A 6 mm mandrel turns upright at 6,000 rpm on four insulating pads, 8 mm square and 1 mm thick. Design the body that holds these pads in line. Five a year.

Datum: mandrel axis; heights from the body's underside.
- Pads at heights 7 and 53, two at each, at 90° to one another.
- The supporting frame is a flat face 17 mm behind the axis: M3 threads at ±12.5 mm, heights 7 and 55; 4 mm dowels on centre, heights 7 and 66.
- A plastic plate covers the frame to a depth of 10 mm, except for openings 34 mm wide below height 18.5 and above 46.5. It must not be clamped.
- A pulley of 12.4 mm, heights 27 to 39, whose belt runs back through the frame at height 31 and pulls with up to 35 N.
- Retainers on a face 3.3 mm ahead of the axis: M3 at ±12.5 mm, heights 22.7 and 43.3.
- A thrust cap on top, at height 72: M3 at ±10 mm, 11 mm behind the axis.

The two pairs of pads must share one axis, so a single 90° vee runs the full 72 mm and each flank is finished along its whole length. Two separate blocks would need aligning by hand. The flanks lie 4 mm from the axis: 3 mm of mandrel and 1 mm of pad.

The body is milled from 6061 aluminium, 32 mm wide and 20.3 mm deep, and anodised. The belt pulls the mandrel into the vee, with the pads on both sides of it sharing the load almost equally.

Two feet pass through the plastic plate's openings and stand directly on the frame. The arch between them is 10.3 mm deep and clears the plate by 0.3 mm, so plastic never sets the spindle's position. Two dowels locate the feet and four M3 screws hold them.

A window 17 mm wide and 19 mm high makes room for pulley and belt. The web behind the vee is only 1 mm thick in the arch, where no pad bears.

CAD program (OpenSCAD, mm):

```openscad
/*
Vee block. One vee runs through both lands; the feet are dowelled to the head frame.

x runs back from the front face, which is 3.3 mm ahead of the mandrel axis; z runs up from the underside.
*/

$fn = 96;
EPS = 0.01;

DOWN = [180, 0, 0];
BACK = [0, 90, 0];
FRONT = [0, -90, 0];

function pm(half, middle = 0) = [middle - half, middle + half];

// M3
THREAD_D = 3;
PITCH = 0.5;
TAP_DRILL = 2.5;
CLEARANCE = 3.4;

DOWEL_D = 4;
DOWEL_L = 12;
TIGHT = -0.01;
COLUMN_X = 328;
STAGE_HEIGHT = 41;

LIFT_FACE = COLUMN_X - STAGE_HEIGHT;
SPINDLE_X = 121;
ADAPTER_T = 17;
BACK_T = 15;
FRAME_L = 117;
FRAME_DOWELS = [7, 66];
ADAPTER_X = LIFT_FACE - ADAPTER_T;
BACK_X = ADAPTER_X - BACK_T;
FRAME_X = BACK_X - FRAME_L;
INSULATOR_T = 10;
BELT_HOLE_D = 17;
MANDREL_D = 6;
KEEPER_PLAY = 0.3;
VEE_W = 32;
VEE_H = 72;
VEE_ARCH = [17, 48];
VEE_WINDOW = [22, 41];
WINDOW_R = 4.2;
VEE_HOLE_Y = pm(12.5);
VEE_SCREW_Z = [7, 55];
CERAMIC_T = 1;
VEE_FACE = -MANDREL_D / 2 - KEEPER_PLAY;
ARCH_DEPTH = INSULATOR_T + 0.3;
VEE_T = FRAME_X - SPINDLE_X - VEE_FACE;
VEE_DEPTH = (MANDREL_D / 2 + CERAMIC_T) * sqrt(2) - VEE_FACE;
CAP_HOLE_X = 11;
CAP_HOLE_Y = pm(10);
PULLEY_H = 12;
PULLEY_Z = 27;
KEEPER_H = 8;
KEEPER_Z = pm((PULLEY_H + KEEPER_H) / 2 + KEEPER_PLAY, PULLEY_Z + PULLEY_H / 2);

// Hole tools start at the origin and run up z.
module drilled(d, depth) {
    translate([0, 0, -EPS])
        cylinder(d = d, h = depth + EPS);
}

module sink(mouth, d) {
    translate([0, 0, -EPS])
        cylinder(d1 = mouth + 2 * EPS, d2 = d - 2 * EPS, h = (mouth - d) / 2 + 2 * EPS);
}

module tapped_blind(depth) {
    drilled(THREAD_D, depth);
    drilled(TAP_DRILL, depth + 3 * PITCH);
}

module reamed_blind(d, depth) {
    drilled(d, depth);
    sink(d + 0.6, d);
    drilled(round((d - 0.2) * 10) / 10, depth + 1.5);
}

module arch() {
    translate([VEE_T - ARCH_DEPTH, -VEE_W / 2 - EPS, VEE_ARCH[0]])
        cube([ARCH_DEPTH + EPS, VEE_W + 2 * EPS, VEE_ARCH[1] - VEE_ARCH[0]]);
}

module vee() {
    translate([0, 0, -EPS])
        linear_extrude(VEE_H + 2 * EPS)
            polygon([
                [-EPS, -VEE_DEPTH - EPS],
                [VEE_DEPTH, 0],
                [-EPS, VEE_DEPTH + EPS]
            ]);
}

module window() {
    translate([-EPS, 0, 0])
        rotate([90, 0, 90])
            linear_extrude(VEE_T + 2 * EPS)
                offset(r = WINDOW_R) offset(delta = -WINDOW_R)
                    translate([-BELT_HOLE_D / 2, VEE_WINDOW[0]])
                        square([BELT_HOLE_D, VEE_WINDOW[1] - VEE_WINDOW[0]]);
}

difference() {
    translate([0, -VEE_W / 2, 0])
        cube([VEE_T, VEE_W, VEE_H]);

    arch();
    vee();
    window();

    for (y = VEE_HOLE_Y) {
        for (z = VEE_SCREW_Z)
            translate([0, y, z]) rotate(BACK)
                drilled(CLEARANCE, VEE_T + EPS);
        for (z = KEEPER_Z)
            translate([0, y, z]) rotate(BACK)
                drilled(THREAD_D, VEE_T + EPS);
    }

    for (z = FRAME_DOWELS)
        translate([VEE_T, 0, z]) rotate(FRONT)
            reamed_blind(DOWEL_D + TIGHT, DOWEL_L / 2);

    for (y = CAP_HOLE_Y)
        translate([CAP_HOLE_X - VEE_FACE, y, VEE_H]) rotate(DOWN)
            tapped_blind(7);
}
```
